This link joins the shoulder of a 210 kg robot arm to its elbow, 1,250 mm above; 1,000 are needed a year. All sizes run from the shoulder axis and the robot's middle plane, with the link upright. The shoulder reducer has a 380 mm body and 24 M16 bolts on a 432 mm circle, and seats 55 mm to the right. The elbow reducer's 240 mm output has 15 M16 bolts on 190 mm, and its face lies 177 mm to the right. A balance cylinder pulls with up to 59 kN on a 40 mm pin, 195 mm behind and 20 below the axis, and its rod eye swings 265 mm to the right. The forearm passes up to 127 mm right of the middle plane, near the elbow 172. Forearm and load weigh 5.5 kN in that plane and bend the link with up to 12 kN m. Buffers stop the link at radii of 269 and 330 mm, and a 39 mm cable conduit has to climb along it.

The weight hangs about 0.3 m beside the beam, so it twists the link with 5.5 × 0.3 = 1.65 kN m. A closed box of 280 × 247 mm with 12 mm walls takes that at about 1 MPa. An open channel of the same walls would see about 44 MPa. Bending adds 12 kN m / 1.0 × 10⁶ mm³ = 12 MPa at the waist.

The high stress sits at the foot, where the rear wall must open for the rod eye. There the corner has a 32 mm radius and the wall thickens inward. This spot decides for ductile iron.

Sand casting forms the hollow on one long core, and the conduit climbs inside it. The beam bows outward to leave the forearm its room. A horn and a heel on the hub meet the shoulder's buffers, and two lugs stop the forearm, each backed by a 16 mm rib across the beam. The faces of the reducer seats and of the pin's boss have 4 mm of stock for milling, and the pin's bore is cut from the solid.

The part in FreeCAD (millimetres):

```python
"""Link arm."""

import FreeCAD as App
import Part
from FreeCAD import Vector
import math

LINK_LENGTH = 1250
LIMITS = {"A2": (-146, 0), "A3": (-119, 155)}
OVERRUN = 2  # degrees from a software limit to its stop
LEAD_IN = 0.5
STOCK, DRAFT = 4, 1.5  # on the machined faces of castings; degrees
LEAN = math.tan(math.radians(DRAFT))
PITCH = {8: 1.25, 12: 1.75, 16: 2}
CLEAR = {6: 6.6, 16: 17.5}
B22208_BORE = 40


def plane(origin, x_dir, z_dir):
    x, z = Vector(*x_dir).normalize(), Vector(*z_dir).normalize()
    return App.Placement(Vector(*origin), App.Rotation(x, z.cross(x), z, "ZXY"))


def up(z, x=0, y=0):
    return plane((x, y, z), (1, 0, 0), (0, 0, 1))


def down(z, x=0, y=0):
    return plane((x, y, z), (1, 0, 0), (0, 0, -1))


def left(y, x=0, z=0):
    return plane((x, y, z), (1, 0, 0), (0, 1, 0))


def right(y, x=0, z=0):
    return plane((x, y, z), (1, 0, 0), (0, -1, 0))


def front(x, y=0, z=0):
    return plane((x, y, z), (0, 1, 0), (1, 0, 0))


def shifted(face, x, y, z=0):
    return face * App.Placement(Vector(x, y, z), App.Rotation())


def turned_by(face, angle):
    return face * App.Placement(Vector(0, 0, 0), App.Rotation(Vector(0, 0, 1), angle))


def polar(r, angle):
    return r * math.cos(math.radians(angle)), r * math.sin(math.radians(angle))


def circle(d, count, first=0):
    return [polar(d / 2, first + 360 * k / count) for k in range(count)]


def groups(d, count, each, step, first=0):
    """Points on a circle in several groups."""
    return [polar(d / 2, first + 360 * g / count + step * (k - (each - 1) / 2)) for g in range(count) for k in range(each)]


def corners(x, y):
    return [(x, y), (-x, y), (-x, -y), (x, -y)]


def radial(r, z, angle):
    """A face that looks away from the z axis."""
    return plane((*polar(r, angle), z), (*polar(1, angle + 90), 0), (*polar(1, angle), 0))


def to_tip(r, width, length):
    """The angle from the middle of a buffer that lies along a circle about the axis to where a lug first touches it; the two lie flat when it is half squeezed."""
    return math.degrees(math.atan2(length / 2, r - width / 2))


def pilot(d):
    """The bore for a bought unit's spigot, with play for the scatter of its milling; the bolts carry the load."""
    return d + round(d / 1500, 2)


CENTRE = [(0, 0)]
PILOT_IN = 5
BIG_FLANGE, BIG_FLANGE_END, BIG_BODY, BIG_BOLTS = 480, 88, 380, circle(432, 24, 7.5)
SMALL_CARRIER, SMALL_RING = 240, groups(190, 3, 5, 18, 60)
CLAMP_HOLES = [(-41, 0), (41, 0)]
BUFFER_H = 30
BUFFER_TIP = 0.8
LUG_D = 56
MAIN_BUFFER_D = 70
MAIN_BUFFER_H = 100
GAUGE_T = 15
GAUGE_GAP = 4
GAUGE_SPOT, GAUGE_STOCK = 22, 3  # the feeler's gap lies between two machined faces: a spot face under the cartridge, and a raised land round the notch
GAUGE_REACH = GAUGE_T + GAUGE_GAP
STOP_CLEAR = BIG_FLANGE + 8
A2_FACE = 33
TOWER_Y = 34
BALANCE_PIN = (-195, -20)
FORWARD_R = 269
FORWARD_AT = 141
BACK_R = 330
BACK_AT = 230
BACK_Y = -92
BLOCK_BUFFER = (50, 85, 80)
A2_GAUGE_R = 268
A2_GAUGE_AT = 264
A2_LAND = TOWER_Y - STOCK
LINK_WALL, HUB_D, HUB_BACK, CUP_D, CUP_FLOOR, A3_FACE = 12, 470, -200, 256, -212, -177
HUB_FACE = A2_FACE - BIG_FLANGE_END
LINK_ROWS = [  # along, outer side, inner side, half width
    (-95, -345, -80, 200), (0, -360, -72, 204), (120, -378, -88, 190), (240, -396, -122, 170), (400, -413, -146, 152), (560, -422, -160, 143),
    (700, -420, -173, 140), (880, -404, -190, 140), (1040, -376, -196, 144), (1160, -345, -193, 151), (1250, -318, -188, 155),
    (1300, -301, -187, 147), (1345, -285, -187, 122), (1380, -272, -188, 84), (1398, -264, -190, 46), (1404, -258, -193, 18)]
LINK_PADS = [plane((0, -408, 213.5), (1, 0, 0), (0, -1, -0.15)), plane((0, -385, 1074.5), (1, 0, 0), (0, -1, 0.24))]
LINK_PAD_T, PIN_FACE, PIN_IN = 36, -238, 45
EYE_WAY_R, EYE_WAY_WALL = 32, -168  # where the rear wall opens for the rod eye its corner is round, and it thickens inward to this flat
RIB_T, RIB_END, LUG_FOOT, CORE_HOLE_AT = 16, -250, 104, 760  # a rib crosses the beam under each lug of A3; the inner wall has a core hole
HORN_D, HORN_ARC, HORN_TIP, HEEL_W = 580, 17, A2_LAND - GAUGE_GAP, 48
HORN_AT = FORWARD_AT + to_tip(FORWARD_R, BLOCK_BUFFER[0], BLOCK_BUFFER[2]) + 90 + LIMITS["A2"][1] + OVERRUN
HEEL_AT = BACK_AT - to_tip(BACK_R, BUFFER_TIP * MAIN_BUFFER_D, MAIN_BUFFER_H) + 90 + LIMITS["A2"][0] - OVERRUN
A2_GAUGE = right(A2_LAND - GAUGE_REACH, *polar(A2_GAUGE_R, A2_GAUGE_AT))
A3_GAUGE = right(-172 - GAUGE_REACH, 200, LINK_LENGTH + 45)
LINK_SEATS = [  # face, diameter, top, bottom, fit
    (left(HUB_FACE), 480, STOCK, 0, False), (left(HUB_FACE), pilot(BIG_BODY), 0, -46, True),
    (left(A3_FACE + PILOT_IN, 0, LINK_LENGTH), 310, STOCK, 0, False), (left(A3_FACE + PILOT_IN, 0, LINK_LENGTH), pilot(SMALL_CARRIER), 0, -PILOT_IN, True),
    (right(PIN_FACE, *BALANCE_PIN), 100, STOCK, 0, False), (right(PIN_FACE, *BALANCE_PIN), B22208_BORE, 0, -PIN_IN, True)]
A3_BUFFERS = [down(22, 210, -146), up(160, 210, -146)]


def polygon(points):
    """A face in the xy plane; a third number at a corner is its radius."""
    runs = []
    for i, (x, y, *radius) in enumerate(points):
        p = Vector(x, y, 0)
        if radius:
            a = (Vector(*points[i - 1][:2], 0) - p).normalize()
            b = (Vector(*points[(i + 1) % len(points)][:2], 0) - p).normalize()
            half = a.getAngle(b) / 2
            reach = radius[0] / math.tan(half)
            middle = (a + b).normalize() * (radius[0] / math.sin(half) - radius[0])
            runs.append([p + a * reach, p + middle, p + b * reach])
        else:
            runs.append([p])
    edges = []
    for run, after in zip(runs, runs[1:] + runs[:1]):
        if len(run) == 3:
            edges.append(Part.Arc(*run).toShape())
        edges.append(Part.LineSegment(run[-1], after[0]).toShape())
    return Part.Face(Part.Wire(edges))


def turn(points, face, arc=360):
    """Revolves an outline of (diameter, height) about the normal of a face."""
    outline = polygon([(d / 2, *rest) for d, *rest in points])
    outline.rotate(Vector(0, 0, 0), Vector(1, 0, 0), 90)
    return outline.revolve(Vector(0, 0, 0), Vector(0, 0, 1), arc).transformed(face.toMatrix())


def disc(face, d, low, high):
    return Part.makeCylinder(d / 2, high - low, Vector(0, 0, low)).transformed(face.toMatrix())


def slab(face, points, low, high):
    outline = polygon(points)
    outline.translate(Vector(0, 0, low))
    return outline.extrude(Vector(0, 0, high - low)).transformed(face.toMatrix())


def pad(face, width, height, low, high, radius):
    return slab(face, [(x, y, radius) for x, y in corners(width / 2, height / 2)], low, high)


def cutter(points, face):
    return turn([(0, points[0][1]), *points, (0, points[-1][1])], face)


def drill(face, at, d, depth, pitch=0, seat=None, above=0):
    """Holes with their counterbores; under a thread the core hole goes 3 pitches deeper."""
    mouth = [(seat[0], above), (seat[0], -seat[1]), (d, -seat[1])] if seat else [(d, above)]
    core = [(d - pitch, -depth), (d - pitch, -depth - 3 * pitch)] if pitch else []
    return [cutter([*mouth, (d, -depth), *core], shifted(face, x, y)) for x, y in at]


def machine(face, d, top, bottom, fit):
    """Faces and bores; a bore that fits has a lead-in."""
    mouth = [(d + 2 * LEAD_IN, top), (d, top - LEAD_IN)] if fit else [(d, top + 1)]
    return cutter([*mouth, (d, bottom)], face)


def section(z, y0, y1, half, n=8):
    """A full ellipse across z: y0 to y1 wide, half high on each side of the parting, from which it leans in."""
    y, wide, count = (y0 + y1) / 2, (y1 - y0) / 2, 20
    lean = LEAN * half
    fine = []
    for k in range(401):
        t = k * math.pi / 400
        r = abs(math.sin(t)) ** (2 / n) if 0 < k < 400 else 0
        fine.append(Vector(-half * r, y + (wide - lean * r) * math.copysign(abs(math.cos(t)) ** (2 / n), math.cos(t)), z))
    run = [0]
    for a, b in zip(fine, fine[1:]):
        run.append(run[-1] + (b - a).Length)
    points, i = [fine[0]], 0
    for k in range(1, count):
        s = run[-1] * k / count
        while run[i + 1] <= s:
            i += 1
        points.append(fine[i] + (fine[i + 1] - fine[i]) * ((s - run[i]) / (run[i + 1] - run[i])))
    points.append(fine[-1])
    mirrored = [Vector(-p.x, p.y, p.z) for p in reversed(points)]
    edges = []
    for side, way in ((points, -1), (mirrored, 1)):
        curve = Part.BSplineCurve()
        curve.interpolate(Points=side, Parameters=[float(k) for k in range(count + 1)],
                          InitialTangent=Vector(way, way * LEAN, 0), FinalTangent=Vector(-way, way * LEAN, 0))
        edges.append(curve.toShape())
    return Part.Wire(edges)


def even(rows, count):
    """Rows at even steps, on curves that pass through the given ones without overshoot."""
    steps = [math.hypot(b[0] - a[0], max(abs(v - u) for u, v in zip(a[1:], b[1:]))) for a, b in zip(rows, rows[1:])]
    rates = [[(v - u) / h for u, v in zip(a, b)] for a, b, h in zip(rows, rows[1:], steps)]
    slopes = [rates[0], *([2 * p * q / (p + q) if p * q > 0 else 0 for p, q in zip(a, b)] for a, b in zip(rates, rates[1:])), rates[-1]]
    for i in range(count):
        s, k = i * sum(steps) / (count - 1), 0
        while k < len(steps) - 1 and s > steps[k]:
            s, k = s - steps[k], k + 1
        t, h = s / steps[k], steps[k]
        yield [(1 + 2 * t) * (1 - t) ** 2 * a + t * (1 - t) ** 2 * h * p + t * t * (3 - 2 * t) * b + t * t * (t - 1) * h * q
               for a, b, p, q in zip(rows[k], rows[k + 1], slopes[k], slopes[k + 1])]


def link_beam(wall=0):
    rows = [(z, y0 + wall, y1 - wall, half - wall) for z, y0, y1, half in LINK_ROWS if not wall or z <= LINK_LENGTH]
    return Part.makeLoft([section(*row) for row in even(rows, 20 if wall else 44)], True, False, False, 8)


def link_lugs():
    """Where the lugs stand that meet the buffers of A3."""
    lugs = []
    for face, limit, way in zip(A3_BUFFERS, LIMITS["A3"][::-1], (1, -1)):
        elbow = App.Placement(Vector(0, 0, LINK_LENGTH), App.Rotation(Vector(0, 1, 0), limit + way * OVERRUN - 90))
        lugs.append((elbow * face).multVec(Vector(0, 0, BUFFER_H + LUG_D / 2)))
    return lugs


def link_casting():
    hub, elbow, pin = left(0), left(0, 0, LINK_LENGTH), left(0, *BALANCE_PIN)

    room = link_beam(LINK_WALL)
    room = room.cut(Part.makeBox(100, 500, 1600, Vector(EYE_WAY_WALL - 100, -500, -200)))
    for p in link_lugs():
        room = room.cut(Part.makeBox(400, -150 - RIB_END, RIB_T, Vector(-200, RIB_END, p.z - RIB_T / 2)))
        room = room.cut(turn([(0, 150), (LUG_FOOT, 150), (LUG_FOOT, 204), (50, 228), (0, 228)], right(0, p.x, p.z)))

    beam = link_beam().cut(room)
    beam = beam.cut(disc(right(0, 0, CORE_HOLE_AT), 50, 150, 220))
    beam = beam.cut(slab(front(0), [(-60, -85), (HUB_BACK - 22, -85, 30), (-372, 12), (-372, -120), (-60, -120)], -260, 260))
    eye_way = slab(right(0), [(-260, 96), (-118, 56, 50), (-118, -120), (-260, -120)], -HUB_BACK + 14, 440)
    inner = [e for e in eye_way.Edges if e.BoundBox.YMin > HUB_BACK - 15]
    eye_way = eye_way.makeFillet(EYE_WAY_R, [max(inner, key=lambda e: e.CenterOfMass.z)])
    beam = beam.cut(eye_way)
    beam = beam.cut(disc(elbow, CUP_D, -400, CUP_FLOOR))

    pieces = [
        turn([(0, HUB_FACE + STOCK), (HUB_D, HUB_FACE + STOCK), (HUB_D, -146, 90), (414, HUB_BACK, 16), (0, HUB_BACK)], hub),
        disc(elbow, 290, CUP_FLOOR, A3_FACE + PILOT_IN + STOCK),
        turn([(0, -150), (110, -150), (124, -165), (120, PIN_FACE + 12), (92, PIN_FACE - STOCK), (0, PIN_FACE - STOCK)], pin)]
    for face in LINK_PADS:
        pieces.append(pad(face, 132, 30, -LINK_PAD_T, 0, 12))
    for p in link_lugs():
        pieces.append(turn([(0, 132), (LUG_D, 132), (LUG_D, 177, 8), (LUG_FOOT, 201), (0, 201)], right(0, p.x, p.z)))
    pieces += [
        turn([(STOP_CLEAR, -HORN_TIP), (HORN_D, -HORN_TIP), (HORN_D, 60, 30), (HUB_D - 30, 140), (HUB_D - 30, 2 - HUB_FACE), (STOP_CLEAR, 2 - HUB_FACE)],
             turned_by(right(0), HORN_AT), HORN_ARC),
        pad(shifted(turned_by(A2_GAUGE, A2_GAUGE_AT), 0, -10), 30, 50, -GAUGE_T, GAUGE_STOCK, 10),
        slab(turned_by(right(BACK_Y), HEEL_AT), [(225, 0), (BACK_R + MAIN_BUFFER_D / 2, 0, 4), (BACK_R + MAIN_BUFFER_D / 2, -30, 14), (200, -112)], -HEEL_W / 2, HEEL_W / 2),
        slab(A3_GAUGE, [(-70, -30), (18, -16, 14), (18, 16, 14), (-90, 30)], -GAUGE_T, GAUGE_STOCK)]
    casting = beam
    for piece in pieces:
        casting = casting.fuse(piece)

    casting = casting.cut(turn([(0, 0), (BIG_BODY - 2 * STOCK, 0), (BIG_BODY - 2 * STOCK, -96), (436, -108, 10), (436, -142, 60),
                                (392, HUB_BACK + 14, 8), (0, HUB_BACK + 14)], hub))
    casting = casting.cut(disc(elbow, 80, CUP_FLOOR - 1, 0))
    casting = casting.fuse(disc(pin, 56, HUB_BACK + 10, -152))
    return casting.removeSplitter()


link = link_casting()
for seat in LINK_SEATS:
    link = link.cut(machine(*seat))

holes = drill(left(HUB_FACE), BIG_BOLTS, 16, 33, PITCH[16])
holes += drill(right(CUP_FLOOR, 0, LINK_LENGTH), SMALL_RING, CLEAR[16], A3_FACE - CUP_FLOOR, seat=(25, 1))
holes += drill(right(PIN_FACE + PIN_IN, *BALANCE_PIN), CENTRE, 12, 22, PITCH[12])
holes += drill(right(-421, 0, 650), corners(88, 80), 16, 20, seat=(24, 4), above=3)
for face in LINK_PADS:
    holes += drill(face, CLAMP_HOLES, CLEAR[6], LINK_PAD_T)
for a in (70, 97):
    holes += drill(left(-118) * radial(HUB_D / 2, 0, a), CENTRE, 16, 24)
for face in (A2_GAUGE, A3_GAUGE):
    holes += drill(shifted(face, 0, 0, GAUGE_STOCK), CENTRE, 10, GAUGE_T + GAUGE_STOCK, seat=(GAUGE_SPOT, GAUGE_STOCK))
for a in (60, 75, 90):
    holes += drill(left(-65) * radial(HUB_D / 2, 0, a), CENTRE, 8, 12, PITCH[8])
link = link.cut(holes)

result = link
Part.show(result)
```
